Beside the ladder opening of a raised platform, a corner is still unguarded. Measure from the deck's corner where the rear edge meets the machine: the ladder's side begins 490 mm along the rear edge, and a machine cover begins 240 mm in from that edge. The guard must close both stretches, stand on the deck and match the main guard rail, a 30 mm tube whose top run has its centre 1,030 mm above the deck. A knee rail will later join its uprights at 420 mm. Someone falling against the top pushes with 300 N. Yearly need: 40.

Two short stretches at a right angle can be guarded by one tube: up from the deck, along the rear edge, round the corner and down again. That takes three bends and leaves no joints where hands slide.

The tube is 30 x 4 mm, to match the main rail. Its legs measure 420 and 156 mm between centres. Set 22 mm in from both edges, it ends 33 mm short of the ladder and 47 mm short of the cover, too little to step through. The bends have a 55 mm radius, which leaves 46 mm straight between the two on the short leg.

If one upright takes the whole 300 N at 1,085 mm, the stress is 325,500 / 1,884 = 173 N/mm². S355 gives a factor of 2.1; S235 would give only 1.4. Both ends are cut square and welded to the deck.

The top run's centre is 1,085 mm above the deck, not the main rail's 1,030 mm. EN ISO 14122-3 asks for a top at least 1,100 mm above the deck, which this rail just reaches; at 1,030 mm its top would be at 1,045 mm, 55 mm too low. The main rail's designer is asked to raise its top run by the same 55 mm, so that the two match.

The knee rails' designer is asked to set them at 560 mm. The gap under the top run is then 495 mm, within the 500 mm allowed; with knee rails at 420 mm it would be 635 mm. That leaves 545 mm open under the knee rails, and the deck has no toe plate: its designer is asked to weld one 100 mm high along the guarded edges, which brings the lower gap to 445 mm. Until the main rail, the knee rails and the deck are changed, the platform's guard as a whole still misses the standard. The model below has neither the knee rail nor the toe plate.

The part in FreeCAD (millimetres):

```python
"""Short hand rail.

The origin is on the deck, at the middle of the upright beside the ladder: 442 mm along the rear edge from the deck's corner and 22 mm in.
x runs along the rear edge toward the machine, y in from that edge, z up.
"""

import FreeCAD as App
import Part
from FreeCAD import Vector

RAIL_D = 30
RAIL_WALL = 4
RAIL_BEND = 55
RAIL_H = 1085  # to the top run's centre, which puts the rail's top at 1,100
SHORT_RAIL = (420, 156)


def hand_rail_corners(legs):
    return [
        Vector(0, 0, 0),
        Vector(0, 0, RAIL_H),
        Vector(legs[0], 0, RAIL_H),
        Vector(*legs, RAIL_H),
        Vector(*legs, 0),
    ]


corners = hand_rail_corners(SHORT_RAIL)
d = RAIL_D
wall = RAIL_WALL
radius = RAIL_BEND

# Straight runs joined by a quarter bend at each square corner
edges = []
start = corners[0]
for before, corner, after in zip(corners, corners[1:], corners[2:]):
    u = (before - corner).normalize()
    v = (after - corner).normalize()
    bend_start = corner + u * radius
    bend_end = corner + v * radius
    bend_middle = corner + (u + v) * radius - (u + v).normalize() * radius
    edges.append(Part.LineSegment(start, bend_start).toShape())
    edges.append(Part.Arc(bend_start, bend_middle, bend_end).toShape())
    start = bend_end
edges.append(Part.LineSegment(start, corners[-1]).toShape())
path = Part.Wire(edges)


def sweep_circle(r):
    profile = Part.Wire([Part.makeCircle(r, corners[0], corners[1] - corners[0])])
    return path.makePipeShell([profile], True, False)


result = sweep_circle(d / 2).cut(sweep_circle(d / 2 - wall))
Part.show(result)
```
